The front edge of our removable aluminium tray is where people put their fingers to steady it, and it can scrape a bench when the tray is set down askew. Give its underside a smooth, soft-edged strip. 150 a year.

From the tray's middle, with x to the right:
- The tray is 8 mm thick, and its front edge is at y = -153.5.
- M3 threads go through it at (-100, -145) and (0, -145).
- Rubber feet, 10 mm across, stand at (±183.5, -145).
- The plate that carries the tray has its front edge at y = -136.5, its top level with the tray's underside. The strip must not catch on it.

Cover at least 200 mm of the edge; where it ends is up to you. The only load is a hand. It will meet water and mild detergent.

Acetal is smooth, takes up almost no water and won't scratch a bench, so the strip is routed from 3 mm acetal sheet.

It is 14 mm wide, from y = -152 to -138. That keeps it 1.5 mm behind the tray's front edge and 1.5 mm ahead of the carrying plate, so the tray can sit flat. It runs from x = -172 to 90, 262 mm in all, and ends 6.5 mm short of the left foot. The corners are rounded to 4 mm in plan for the fingers. The lower edges, which fingers and bench meet, are rounded to 1 mm all round: the corners' rounding alone would leave them square, and the strip wouldn't be soft-edged.

Two countersunk M3 screws hold it from below, with their heads flush so that nothing scrapes. The countersink is about 1.7 mm deep and leaves 1.3 mm of acetal under the head, enough for a part that carries only a hand's touch.

CAD program (build123d, mm):

```python
"""Edge strip, as it lies under the tray: x from the tray's middle, y from the screws' line (y = -145 from the tray's middle), z up from the tray's underside."""

from build123d import *

UP = (0, 0, 1)
DOWN = (0, 0, -1)
HANGING = (Align.CENTER, Align.CENTER, Align.MAX)
CLEAR = {2.5: 2.9, 3: 3.4, 4: 4.5, 5: 5.5, 6: 6.6}
SUNK_HEAD = {3: 6.72, 4: 8.96}                             # ISO 10642
EDGE_STRIP_X = (-172, 90)
EDGE_STRIP_SCREWS = (-100, 0)


def at(point, way=UP, x=None):
    """A place whose z points along way."""
    return Plane(point, x_dir=x, z_dir=way).location


def holes(points, way, d, depth):
    """Flat-bottomed or through holes that enter at points, in a face that looks along way."""
    with Locations(*[at(p, way) for p in points]):
        Cylinder(d / 2, depth, align=HANGING, mode=Mode.SUBTRACT)


def countersunk(points, way, size, depth, threaded=False):
    d = size if threaded else CLEAR[size]
    holes(points, way, d, depth)
    with Locations(*[at(p, way) for p in points]):
        Cone(d / 2, SUNK_HEAD[size] / 2, (SUNK_HEAD[size] - d) / 2, align=HANGING, mode=Mode.SUBTRACT)


def outline(points, radius):
    """A polygon with rounded corners; radius is one for all, or one for each."""
    radii = radius if isinstance(radius, (list, tuple)) else [radius] * len(points)
    with BuildSketch(mode=Mode.PRIVATE) as sketch:
        with BuildLine():
            Polyline(*points, close=True)
        make_face()
        for point, r in zip(points, radii):
            if r:
                fillet(sketch.vertices().sort_by_distance((*point, 0))[0], r)
    face = sketch.sketch.face()
    return face if face.normal_at().Z > 0 else -face


def panel(x0, x1, y0, y1, radius):
    return outline([(x0, y0), (x1, y0), (x1, y1), (x0, y1)], radius)


EDGE_STRIP_T = 3
EDGE_STRIP_EDGE = 1                                        # radius of the lower edges, for fingers and bench

with BuildPart() as part:
    with BuildSketch():
        add(panel(*EDGE_STRIP_X, -7, 7, 4))
    extrude(amount=-EDGE_STRIP_T)
    fillet(part.edges().group_by(Axis.Z)[0], EDGE_STRIP_EDGE)  # before the countersinks, so that it leaves their rims alone
    countersunk([(x, 0, -EDGE_STRIP_T) for x in EDGE_STRIP_SCREWS], DOWN, 3, EDGE_STRIP_T)

result = part.part
```
